At each end of a connector's insert, a part is needed that bonds an earth contact strip to the cast housing; at one end it also takes an earth wire of up to 4 mm² under an M4 × 6 screw (head 3.1 mm high, with a 1 mm saddle), driven from the end. From the insert's middle and the housing's face, it lies on tapped bosses at 22, ±13.5 mm, under the 0.5 mm strip, and takes 2.4 mm plastic studs at 16.5, ±9.5 mm; the M3 fixing screws, waisted to 2.2 mm, must turn freely in it yet stay captive. Behind the face, a moulded loop reaches out to 14.1 mm and the housing's wall stands at 25.8 mm, with 17.3 mm free to either side; four go into each connector, 400,000 a year.

One piece serves all four places: a flat plate with two ears and a lug bent down behind it. Two lugs in each connector stay without a wire, which is cheaper than a second die.

It is stamped from 1.5 mm DC01, soft enough to draw and bend in the die, then nickel plated. The plate would give an M4 thread only 1.5 / 0.7 = 2 turns. A collar drawn from the lug makes the thread 3 mm long, or 4 turns.

The lug's outer face is at 19.2 mm. Saddle and head reach 19.2 + 1 + 3.1 = 23.3 mm, which leaves 2.5 mm before the wall to open the clamp. Inward, the screw's tip stops at 14.2 mm, just clear of the loop.

The ears are tapped M3: the screw's thread can't fall back through them, while its waist turns freely. Notches 1.5 mm wide on both sides of the 10 mm lug run past the bend, so that it doesn't tear.

The model, in OpenSCAD:

```openscad
// Earth bracket.

$fn = 96;

FIXING = [44, 27];
M3 = 3;
STUD_AT = [16.5, 9.5];
STUD_D = 2.4;
FIT = 0.1;
PLATE_X = 13.7;
EAR_R = 3.3;
RELIEF = 1.5;
BRACKET_T = 1.5;
LUG_BEND = 1;
// earth terminal, tapped in a drawn collar
LUG_X = 19.2;
LUG_W = 10;
LUG_Z = -7;
LUG_H = 12;
LUG_COLLAR = 1.5;
M4 = 4;

LUG_ROOT = LUG_X + LUG_BEND + 2 * FIT;
eps = 0.01;

function xy(p) = [p[0], p[1]];
function unit(v) = v / norm(v);

// The points of an arc of radius r that rounds corner b between a and c.
function rounded(a, b, c, r) =
    let (
        u = unit(a - b),
        v = unit(c - b),
        half = acos(u * v) / 2,
        centre = b + unit(u + v) * r / sin(half),
        start = b + u * r / tan(half) - centre,
        from = atan2(start[1], start[0]),
        sweep = sign(cross(b - a, c - b)) * (180 - 2 * half),
        steps = ceil($fn * abs(sweep) / 360)
    )
    [for (i = [0 : steps])
        centre + r * [cos(from + sweep * i / steps), sin(from + sweep * i / steps)]];

// A face through corners [x, y] or [x, y, radius].
module outline(corners) {
    n = len(corners);
    polygon([
        for (i = [0 : n - 1])
            let (c = corners[i])
            each len(c) == 3
                ? rounded(xy(corners[(i + n - 1) % n]), xy(c), xy(corners[(i + 1) % n]), c[2])
                : [c]
    ]);
}

// The flat with its two screw ears, notched on its inner side, where the lug is bent out of it.
module earth_plate() {
    x = FIXING[0] / 2 + EAR_R;
    y = FIXING[1] / 2 + EAR_R;
    w = LUG_W / 2 + RELIEF;
    difference() {
        outline([
            [PLATE_X, -y, 1], [x, -y, EAR_R], [x, y, EAR_R], [PLATE_X, y, 1],
            [PLATE_X, w, 1], [LUG_ROOT, w, 0.7], [LUG_ROOT, -w, 0.7], [PLATE_X, -w, 1]
        ]);
        for (side = [-1, 1]) {
            translate([FIXING[0] / 2, side * FIXING[1] / 2]) circle(d = M3);
            translate([STUD_AT[0], side * STUD_AT[1]]) circle(d = STUD_D + FIT);
        }
    }
}

// The section of the lug, with LUG_BEND as the inside radius at the bend.
module lug_section() {
    outline([
        [LUG_ROOT + eps, 0],
        [LUG_ROOT + eps, BRACKET_T],
        [LUG_X - BRACKET_T, BRACKET_T, LUG_BEND + BRACKET_T],
        [LUG_X - BRACKET_T, -LUG_H],
        [LUG_X, -LUG_H],
        [LUG_X, 0, LUG_BEND]
    ]);
}

difference() {
    union() {
        linear_extrude(BRACKET_T) earth_plate();
        rotate([90, 0, 0]) linear_extrude(LUG_W, center = true) lug_section();
        translate([LUG_X - BRACKET_T - LUG_COLLAR, 0, LUG_Z])
            rotate([0, 90, 0])
                cylinder(d = M4 + BRACKET_T, h = LUG_COLLAR + BRACKET_T / 2);
    }
    translate([LUG_X - BRACKET_T - LUG_COLLAR - eps, 0, LUG_Z])
        rotate([0, 90, 0])
            cylinder(d = M4, h = BRACKET_T + LUG_COLLAR + 2 * eps);
}
```
